A track's front wheel is backed by a coil spring that gives way when a stone gets into the belt. Something inside the spring must keep it straight and end its travel.
- Datum: the flat steel plate at the spring's rear end.
- Spring: 45 mm inside, 230 mm long as fitted, and about 180 mm with its coils closed.
- Its front seat has a round nose, 44 mm across, that reaches 12 mm into the spring.
- The seat may move back 20 mm and must then stop.
- An M20 rod slides through the middle.
- Load at the stop: 21 kN, twice the wheel's load at peak drive.
- Silt and water get in.
- 120 a year.

The length follows from the travel: 230 - 12 - 20 = 198 mm from the plate to the end that meets the seat's nose. The spring is then 210 mm long and its coils are still open, so the blow goes through the tube and not through touching wire.

A piece of tube does both jobs. I take 42 x 3 mm in S355, sawn square and welded to the plate. Outside it has 1.5 mm of room all round in the spring, close enough to keep the coils from bowing. Inside, 36 mm leaves 8 mm around the rod, so silt doesn't jam it.

The wall's section is 368 mm², and 21 kN gives 57 MPa. At under five diameters long it won't buckle. The length needs no machining, since a millimetre of error only changes the travel by the same amount.

A plain square end has no room for its weld. A 3 mm fillet round the outside would reach 1.5 mm too far, under the spring's end coil, which then couldn't sit flat on the plate. So the rear end has a 2 mm x 45° bevel on the outside, ground on after sawing, and the weld fills it and is ground flush with the 42 mm. The 1 mm of wall that still stands on the plate has 116 mm², and takes the 21 kN at 181 MPa even without the weld's help.

The model, in FreeCAD:

```python
"""Stop tube. Guides the recoil spring, and stops its seat before the coils close."""

import FreeCAD as App
import Part
from FreeCAD import Vector

RECOIL = 20
SPRING_FITTED = 230
SPRING_PILOT, STOP_D, STOP_WALL = 12, 42, 3
STOP_L = SPRING_FITTED - SPRING_PILOT - RECOIL
STOP_BEVEL = 2  # filled by the weld to the plate, which is at z = STOP_L; ground flush with STOP_D

tube = Part.makeCylinder(STOP_D / 2, STOP_L)
top_edges = [e for e in tube.Edges if e.CenterOfMass.z > STOP_L - 0.01]
tube = tube.makeChamfer(STOP_BEVEL, top_edges)
tube = tube.cut(Part.makeCylinder(STOP_D / 2 - STOP_WALL, STOP_L + 2, Vector(0, 0, -1)))

result = tube
Part.show(result)
```
